Background: the end seams of a closed air tank can be welded only from outside. Something behind each seam must hold the molten root and line up the two parts.

- Shell and head both have a 750 mm bore and meet end to end.
- The shell has one lengthwise seam, welded from inside and outside, which runs out to both its ends.
- The root of the weld is 3 mm wide, measured from the shell's end into the head. The head's straight skirt is 38 mm long.
- The part goes into the open shell end first, and the head is then pushed over it. It stays in the tank for good.
- It must back the root over the full circle.
- It may stand at most 5 mm in from the bore, because it dams water at the bottom of the head.
- The inside is wet and unpainted.
- 1200 a year.

What is needed is a hoop that fits both bores and doesn't burn through. I cut a strip of mild steel S235 and roll it, since it welds readily to the tank and carries no pressure of its own.

The outside diameter is 749.8 mm, 0.1 mm clear all round, so there is hardly a gap for the weld to run into. The inner bead of the shell's lengthwise seam would stand in the ring's way, so it must be ground flush over the last 20 mm at each end before the ring goes in. The strip is 3 mm thick and stands 3.1 mm in from the bore, within the 5 mm allowed.

At 38 mm wide and centred on the 3 mm root, it reaches 17.5 mm under each side. That is enough to guide the head on.

The ring is left open by 1.5 mm. Squeezing this gap shut takes about 0.5 mm off the diameter, so the ring still enters a bore that was rolled slightly tight, and springs out again inside. The gap is then butt welded, which backs the root all the way round. Where the ring stands out of the shell, this weld is ground flush on the outside, or the head won't go over it.

The model, in FreeCAD:

```python
"""Backing ring. Z is the tank's axis and +X points up; z = 0 is the middle of the root, 1.5 mm from the shell's end."""

import FreeCAD as App
import Part
from FreeCAD import Vector

DIAMETER = 762
WALL = 6  # shell and heads
R_OUT = DIAMETER / 2
R_IN = R_OUT - WALL
RING_WIDTH, RING_WALL, RING_PLAY = 38, 3, 0.1  # backing ring of the girth welds
RING_SPLIT = 1.5  # lies at the top, and is butt welded shut once the ring is sprung into the shell

base = Vector(0, 0, -RING_WIDTH / 2)
ring = Part.makeCylinder(R_IN - RING_PLAY, RING_WIDTH, base)
ring = ring.cut(Part.makeCylinder(R_IN - RING_PLAY - RING_WALL, RING_WIDTH, base))
split = Part.makeBox(
    4 * RING_WALL,
    RING_SPLIT,
    RING_WIDTH,
    Vector(R_IN - 2 * RING_WALL, -RING_SPLIT / 2, -RING_WIDTH / 2),
)
ring = ring.cut(split).removeSplitter()

result = ring
Part.show(result)
```
